Please design the upper half of a floor washer's mains dock. The washer (60 N full) stands in it, and its roller is rinsed and dried there. Water must not reach the electrics below.

Datum: table z 0, centreline x 0, y forward.
- Washer: 267 wide, y −55 to 166, sole at z 84. Roller 52 × 246 at y 138, squeegee 240 long at y 118 and wheels 25 × 20 at (±69.5, −37) all reach down to z 75. The side arms beside the roller, from y 21 on the right and y 67 on the left to y 162, hang to z 82.6. A pocket in the sole, 13 × 33 and up to z 92, takes the charging pins.
- Dock base: joint at z 21, outline x ±159.5, y −85 to 195, with a tongue 1.5 high that stands 1.5 to 2.5 inside the outline. Its pillars meet your bosses at z 64 at (±120, −36) and (±120, 70), and at z 55 at (±120, 134); their rims rise 1.5 higher, round sockets 6.4 wide. In front of y 82 the base drains, and holds nothing live.
- Air duct: top at z 70, fixings (±51, 70) and (±123, 178). Its nozzle, 224 × 12, rises through you at y 175 to 187.
- Blower: fixings at z 68, (−48.9, 25.6) and (16.9, −29.6). All screws are ST2.9.
- Two 5 mm charging pins at (−114, 34) and (−114, 54), tips at z 91.

300,000 a year.

The tray must be a basin first and a stand second, so nothing opens through it below the overflow. I mould it in one piece in flame-retardant PC-ABS, since mains parts lie underneath. The walls are 2.5 mm and the sides have 1° of draft.

The deck is at z 82, 2 mm under the washer's sole but only 0.6 mm under its side arms, which may settle on it as the roller's pile gives. The bay leaves at least 1.5 mm at each side of the head. A trough goes down to z 75, so the roller touches its floor and is rinsed in little water. Two pockets take the wheels to the same level. Surplus water leaves at the front through two spillways at z 83.

The charging pins stand in posts that end at z 90, 7 mm above the spillways. The nozzle's slot has a raised collar to z 100, which is above the rim at 98. A gap of 0.6 mm stays open round the nozzle, so drips that run down it do pass; they land on the duct and leave through the base's drained front, away from all live parts. Ears up to z 117 stand beside the roller and catch its spray. Bosses for base, duct and blower hang from the underside, where their pilot holes stay blind.

The model, in FreeCAD:

```python
"""Dock tray. One closed basin: nothing opens through it below the spillways."""

import FreeCAD as App
import Part
from FreeCAD import Vector
import math

WALL = 2.5  # shells
THIN = 2.0  # tanks, ducts and small housings
DRAFT = 1.0  # outer walls
RIB_DRAFT = 0.6  # ribs, bosses and bores
PILOT = 2.3
BOSS = 6.2
LIP = 1.5  # height of the tongue on the dock base's rim


def tan(degrees):
    return math.tan(math.radians(degrees))


def polar(radius, degrees, about=(0, 0)):
    return about[0] + radius * math.cos(math.radians(degrees)), about[1] + radius * math.sin(math.radians(degrees))


def rect(u0, u1, v0, v1, r=0):
    return [(u0, v0, r), (u1, v0, r), (u1, v1, r), (u0, v1, r)]


def pad(u, v, across, along, r=0):
    return rect(u - across / 2, u + across / 2, v - along / 2, v + along / 2, r)


def both(places):
    """These places, and their mirror images across x = 0."""
    return [(side * p[0], *p[1:]) for p in places for side in (1, -1)]


def whole(half):
    """A symmetric outline from its right half."""
    return [*half, *[(-p[0], *p[1:]) for p in half[::-1]]]


LIFT = 75
DOCK_HALF, DOCK_REAR, DOCK_FRONT = 159.5, -85, 195
DOCK_BOTTOM, DOCK_SEAM, DOCK_EDGE, DOCK_TOP = 5, 21, 93, 98
DOCK_DECK, SPILL_Z, SPILL_X = 82, 83, (118, 132)  # the bay overflows to the front, below the washer's sole
HEAD_BAY = rect(-135.5, 135.5, -58, 171, 9)
TROUGH, TROUGH_HALF = [(101, DOCK_DECK + 1), (114.5, LIFT, 8), (144, LIFT, 8), (166.8, DOCK_DECK + 1)], 125  # y, z: roller and squeegee reach its floor
EAR_X, EAR_Y, EAR_TOP = (135.8, 145.5), (108, 160), 117
DOCK_UNDER = DOCK_DECK - WALL
DOCK_SCREWS = [(*at, 64, DOCK_UNDER) for at in both([(120, -36), (120, 70)])] + [(*at, 55, LIFT - WALL) for at in both([(120, 134)])]  # x, y, joint face, root
NOZZLE = rect(-112, 112, 175, 187, 3)
BLOWER_AT = (-16, -2)
BLOWER_SCREWS = [polar(43, a, BLOWER_AT) for a in (140, 320)]
DUCT_RIM = 68
DUCT_SCREWS = [(*at, DOCK_UNDER) for at in both([(51, 70)])] + [(*at, SPILL_Z - WALL) for at in both([(123, 178)])]  # x, y, root
CONTACTS = [(-114, 34), (-114, 54)]  # charging contacts
CONTACT_RISE = 8
WHEEL_X = 69.5
WHEEL_Y = -37
WHEEL_W = 20


def point(axis, u, v, w):
    """The point at w along that axis; u and v are the other two coordinates, in the order x, y, z."""
    return Vector(*{"x": (w, u, v), "y": (u, w, v), "z": (u, v, w)}[axis])


def outline(axis, corners, w, grow=0.0):
    """A closed wire through corners (u, v, radius), moved outward by grow."""
    spots = [Vector(c[0], c[1], 0) for c in corners]
    hand = math.copysign(1, sum(a.cross(b).z for a, b in zip(spots, spots[1:] + spots[:1])))
    bends = []
    for k, spot in enumerate(spots):
        come = (spot - spots[k - 1]).normalize()
        go = (spots[(k + 1) % len(spots)] - spot).normalize()
        turn = math.atan2(come.cross(go).z, come.dot(go))
        out = Vector(come.y + go.y, -come.x - go.x, 0).normalize() * hand
        spot = spot + out * (grow / math.cos(turn / 2))
        convex = math.copysign(1, turn * hand)
        r = max(corners[k][2] + convex * grow, 0.3) if len(corners[k]) > 2 and corners[k][2] else 0
        reach = r * abs(math.tan(turn / 2))
        bend = (spot - come * reach, spot - out * (convex * r * (1 / math.cos(turn / 2) - 1)), spot + go * reach)
        bends.append([point(axis, p.x, p.y, w) for p in bend])
    edges = []
    for bend, following in zip(bends, bends[1:] + bends[:1]):
        if (bend[0] - bend[2]).Length > 1e-6:
            edges.append(Part.Arc(*bend).toShape())
        if (bend[2] - following[0]).Length > 1e-6:
            edges.append(Part.makeLine(bend[2], following[0]))
    return Part.Wire(edges)


def prism(axis, corners, start, end, draft=RIB_DRAFT, grow=0.0):
    """An outline extruded from start to end along an axis. It narrows toward end by draft, or widens if that is negative."""
    near = outline(axis, corners, start, grow)
    if not draft:
        return Part.Face(near).extrude(point(axis, 0, 0, end - start))
    far = outline(axis, corners, end, grow - abs(end - start) * tan(draft))
    sides = []
    for a, b in zip(near.Edges, far.Edges):
        a0, a1 = a.valueAt(a.FirstParameter), a.valueAt(a.LastParameter)
        b0, b1 = b.valueAt(b.FirstParameter), b.valueAt(b.LastParameter)
        if isinstance(a.Curve, Part.Circle):
            angle = math.degrees(a.Length / a.Curve.Radius)
            sides.append(Part.makeLine(a0, b0).revolve(a.Curve.Center, a.Curve.Axis, angle))
        else:
            sides.append(Part.Face(Part.makePolygon([a0, a1, b1, b0, a0])))
    return Part.makeSolid(Part.makeShell([Part.Face(near), Part.Face(far), *sides]))


def post(axis, at, d, start, end, draft=RIB_DRAFT):
    """A round pin or hole, d across at start. It narrows toward end by draft, or widens if that is negative."""
    base, way = point(axis, at[0], at[1], start), point(axis, 0, 0, end - start)
    high = abs(end - start)
    if draft:
        return Part.makeCone(d / 2, d / 2 - high * tan(draft), high, base, way)
    return Part.makeCylinder(d / 2, high, base, way)


def turned(at, profile):
    """A profile of (radius, height), revolved about the vertical axis through at."""
    solid = Part.Face(outline("y", profile, 0)).revolve(Vector(0, 0, 0), Vector(0, 0, 1), 360)
    return solid.translated(Vector(at[0], at[1], 0))


def boss(axis, at, face, root, d=BOSS):
    """A screw boss from its face back to the wall that it stands on."""
    return post(axis, at, d, face, root, -RIB_DRAFT)


def pilot(at, face, floor, d=PILOT):
    """The cored hole in a boss, with a lead-in."""
    way = math.copysign(1, floor - face)
    return turned(at, [(0, face - way * 0.2), (d / 2 + 0.35, face - way * 0.2), (d / 2 + 0.35, face), (d / 2 + 0.04, face + way * 0.5),
                       (d / 2 + 0.04 - abs(floor - face) * tan(0.55), floor), (0, floor)])


def rebate(plan, seam):
    """The room in this shell for the dock base's tongue."""
    return prism("z", plan, seam - 1, seam + LIP + 0.2, RIB_DRAFT, -1.3)


def dock_body(inset=0.0):
    lean = (DOCK_TOP - DOCK_SEAM) * tan(DRAFT)
    across = whole([(DOCK_HALF - 0.3, DOCK_BOTTOM, 15.5), (DOCK_HALF, DOCK_SEAM, 0), (DOCK_HALF - lean, DOCK_TOP, 19)])
    along = [(DOCK_REAR + 0.3, 0), (DOCK_REAR, DOCK_SEAM), (DOCK_REAR + lean, DOCK_EDGE), (DOCK_REAR + 16, DOCK_TOP + 0.6), (DOCK_REAR + 16, DOCK_TOP + 9),
             (DOCK_FRONT - 20, DOCK_TOP + 9), (DOCK_FRONT - 20, DOCK_TOP + 0.6), (DOCK_FRONT - lean, DOCK_EDGE - 2, 8), (DOCK_FRONT, DOCK_SEAM), (DOCK_FRONT - 0.3, 0)]
    return prism("y", across, -200, 300, 0, -inset).common(prism("x", along, -200, 200, 0, -inset))


DOCK_PLAN = rect(-DOCK_HALF, DOCK_HALF, DOCK_REAR, DOCK_FRONT)


def tray_body(inset=0.0):
    body = dock_body(inset)
    # splash ears beside the roller
    top = EAR_TOP - inset
    ear = prism("z", rect(-EAR_X[0], -EAR_X[1], *EAR_Y, 4.2), 85, top, RIB_DRAFT, 0.2 - inset)
    ear = ear.makeFillet(2.9 - inset, [e for e in ear.Edges if e.CenterOfMass.z > top - 0.01])
    body = body.fuse([ear, ear.translated(Vector(EAR_X[0] + EAR_X[1], 0, 0))]).removeSplitter()
    body = body.cut(prism("z", HEAD_BAY, DOCK_DECK - inset, 99.5, -RIB_DRAFT, inset - 0.5))
    trough = prism("x", [*TROUGH, (TROUGH[-1][0], 86), (TROUGH[0][0], 86)], -140, 140, 0, inset)
    body = body.cut(trough.common(prism("z", rect(-TROUGH_HALF, TROUGH_HALF, 90, 180), 70, 90, -3, inset)))
    body = body.cut([prism("z", rect(side * SPILL_X[0], side * SPILL_X[1], 160, 200), SPILL_Z - inset, 101, -2, inset) for side in (1, -1)])
    body = body.cut([prism("z", pad(x, y, WHEEL_W + 2, 22, 3), LIFT - inset, DOCK_DECK + 1, -10, inset) for x, y in both([(WHEEL_X, WHEEL_Y)])])
    return body


def nozzle_slot():
    return prism("z", NOZZLE, 87, DOCK_TOP + 2 + 0.1, RIB_DRAFT, 0.7)


posts = [*DOCK_SCREWS, *[(x, y, DUCT_RIM + THIN, root) for x, y, root in DUCT_SCREWS], *[(*at, DUCT_RIM, DOCK_UNDER) for at in BLOWER_SCREWS]]
tray = tray_body()
tray = tray.cut(tray_body(WALL)).cut(rebate(DOCK_PLAN, DOCK_SEAM))
tray = tray.common(Part.makeBox(400, 500, 130 - DOCK_SEAM, Vector(-200, -200, DOCK_SEAM)))
tray = tray.fuse(prism("z", NOZZLE, 88, DOCK_TOP + 2, RIB_DRAFT, 2.9).cut(tray_body(WALL / 2)))  # collar round the nozzle
tray = tray.fuse([boss("z", (x, y), face, root + 0.5) for x, y, face, root in posts]
                 + [boss("z", at, DOCK_DECK + CONTACT_RISE, DOCK_DECK - 0.5, 9) for at in CONTACTS]).removeSplitter()
tray = tray.cut([pilot((x, y), face, root) for x, y, face, root in posts]
                + [post("z", at, 5, DOCK_UNDER - 1, DOCK_DECK + CONTACT_RISE + 1, 0) for at in CONTACTS])
tray = tray.cut(nozzle_slot())

result = tray.removeSplitter()
Part.show(result)
```
